Job: carry the bending of both wings of a target drone across its body, and let the wings be pulled off for transport.

Taking the centreline as datum, two 10 mm thick saddles with 70.3 mm bores hold the part at 86 mm on each side; each is drilled together with it for three 6 mm pins, one near the top and two near the bottom. The wings' round spigots, 64.4 mm in diameter, enter from both ends and reach in to 143.5 mm from the centreline. Their shoulders stop at 293.5. Two M8 bolts a side come up from below, at 255 and 279.

In the worst turn each wing lifts with 2.94 kN, acting 585 mm out. The spigots must slide by hand after years outdoors. 120 a year.

A round tube fits the saddles as it is and needs only honing for the spigots, so this is a sawn length of 70 x 3 mm tube in 6061-T6, 586 mm long.

Its plain bore is 64 mm, too small for the spigots. Both ends are honed to 64.6 mm for a depth of 152 mm. That gives 0.2 mm of play and 2.5 mm of room beyond the spigot's end, and leaves a 2.7 mm wall.

Bending is highest at and between the saddles: 2.94 kN x 0.499 m = 1.47 kN·m. The three pin holes at a saddle cut the section modulus from 10.1 to about 8.2 cm³, so the stress there is about 180 MPa against a yield of some 240. Pin holes are reamed 0.02 mm under size for a press fit. Bolt holes are 8.4 mm, with the outer one 14 mm from the tube's end. The outside is painted.

The part in build123d (millimetres):

```python
"""Centre spar. Both ends are honed for the wings' spigots.

Z runs along the tube to the right, from the aircraft's centreline; Y points down, about 3 degrees off plumb, toward the wing bolts' heads."""

import math
from collections import namedtuple
from build123d import *

def sin(degrees):
    return math.sin(math.radians(degrees))


def cos(degrees):
    return math.cos(math.radians(degrees))


def tan(degrees):
    return math.tan(math.radians(degrees))


RIGHT, LEFT = 1, -1
PITCH = {3: 0.5, 4: 0.7, 5: 0.8, 6: 1, 8: 1.25}
LEAD_IN, PRESS = 0.4, 0.02  # at the mouth of a reamed hole; by how much a hole is cut under what is pressed into it
EYE_SINK = 2  # countersink at the mouth of a "sunk through" bore; this part has none
DIHEDRAL = 3
ROOT_S = 205
SPAR_X, KINK_S, SPAR_SWEEP = 1868, 324, 47
TUBE_D, TUBE_WALL, TUBE_HALF, TUBE_BORE = 70, 3, 293, (64.6, 152)
WING_BOLT_Y = (255, 279)
SADDLE_Y = 86
SADDLE_PINS = (93, 255, 285)
WING = Pos(0, 0, -ROOT_S * tan(DIHEDRAL)) * Rot(DIHEDRAL, 0, 0)
FORE, AFT, UP, DOWN, OUT, IN = (Vector(v) for v in ((-1, 0, 0), (1, 0, 0), (0, 0, 1), (0, 0, -1), (0, 1, 0), (0, -1, 0)))


def aim(origin, z, x=None):
    return Plane(origin, x_dir=x, z_dir=z).location


def spot(frame, *point):
    return (frame * Pos(*point)).position


def way(frame, *direction):
    return spot(frame, *direction) - frame.position


def upright(x, y, z):
    """A frame along the fuselage: its X is aft, its Y is up."""
    return aim((x, y, z), IN, AFT)


Bore = namedtuple("Bore", "at along d depth kind", defaults=["through"])  # kind: through, blind, tap, tap through, ream, ream through, sunk through


def drill(bores):
    """Cuts the bores from the part being built; a blind one ends in the drill's point."""
    for b in bores:
        plane = Plane(b.at, z_dir=b.along)
        add(Solid.make_cylinder(b.d / 2, b.depth + 1, plane.offset(-1)), mode=Mode.SUBTRACT)
        if mouth(b):
            add(Solid.make_cone(b.d / 2 + mouth(b), b.d / 2, mouth(b), plane), mode=Mode.SUBTRACT)
        if "through" not in b.kind:
            core, more = pilot(b)
            if more:
                add(Solid.make_cylinder(core / 2, more, plane.offset(b.depth)), mode=Mode.SUBTRACT)
            add(Solid.make_cone(core / 2, 0, core / 2 / tan(59), plane.offset(b.depth + more)), mode=Mode.SUBTRACT)


def mouth(bore):
    return LEAD_IN if "ream" in bore.kind else EYE_SINK if "sunk" in bore.kind else 0


def pilot(bore):
    """The drill for a bore, and how much deeper it goes."""
    if "tap" in bore.kind:
        return round(bore.d - PITCH[bore.d], 2), 3 * PITCH[bore.d]
    return (math.floor((bore.d - 0.15) * 4) / 4, 1 if "through" in bore.kind else 0.5) if "ream" in bore.kind else (bore.d, 0)


def seen_from(frame, bores):
    back = frame.inverse()
    return [b._replace(at=spot(back, *b.at), along=way(back, *b.along)) for b in bores]


SPAR = aim((SPAR_X, KINK_S, 0), (sin(SPAR_SWEEP), cos(SPAR_SWEEP), 0), UP)
KINK = spot(WING, SPAR_X, KINK_S, 0)
SPAR_WAY = way(WING * SPAR, 0, 0, 1)
ELBOW = aim(KINK, OUT, Vector(SPAR_WAY.X, 0, SPAR_WAY.Z))  # its Y points down, along the wing bolts
CENTRE_TUBE = aim((SPAR_X, 0, KINK.Z), OUT, way(ELBOW, 1, 0, 0))
SADDLES = [upright(SPAR_X, side * SADDLE_Y, KINK.Z) for side in (RIGHT, LEFT)]


def saddle_pins(radius):
    """Round the spar in a saddle's frame; Z points outward."""
    return [aim((radius * cos(a), radius * sin(a), 0), (cos(a), sin(a), 0)) for a in SADDLE_PINS]


def pin_bore(place, depth):
    return Bore(place.position, way(place, 0, 0, -1), 6 - PRESS, depth, "ream through")


CENTRE_TUBE_BORES = [
    *(Bore(Vector(0, TUBE_D / 2, side * y), IN, 8.4, 6) for side in (RIGHT, LEFT) for y in WING_BOLT_Y),
    *seen_from(CENTRE_TUBE, [pin_bore(saddle * pin, TUBE_WALL + 2) for saddle in SADDLES for pin in saddle_pins(TUBE_D / 2)]),
]


def make_tube(d, wall, z0, z1, bores=()):
    with BuildPart() as tube:
        with BuildSketch(Plane.XY.offset(z0)):
            Circle(d / 2)
            if wall:
                Circle(d / 2 - wall, mode=Mode.SUBTRACT)
        extrude(amount=z1 - z0)
        drill(bores)
    return tube.part


bore, depth = TUBE_BORE
with BuildPart() as spar:
    add(make_tube(TUBE_D, TUBE_WALL, -TUBE_HALF, TUBE_HALF, CENTRE_TUBE_BORES))
    with Locations(Pos(0, 0, TUBE_HALF), Rot(180, 0, 0) * Pos(0, 0, TUBE_HALF)):
        Hole(bore / 2, depth)

result = spar.part
```
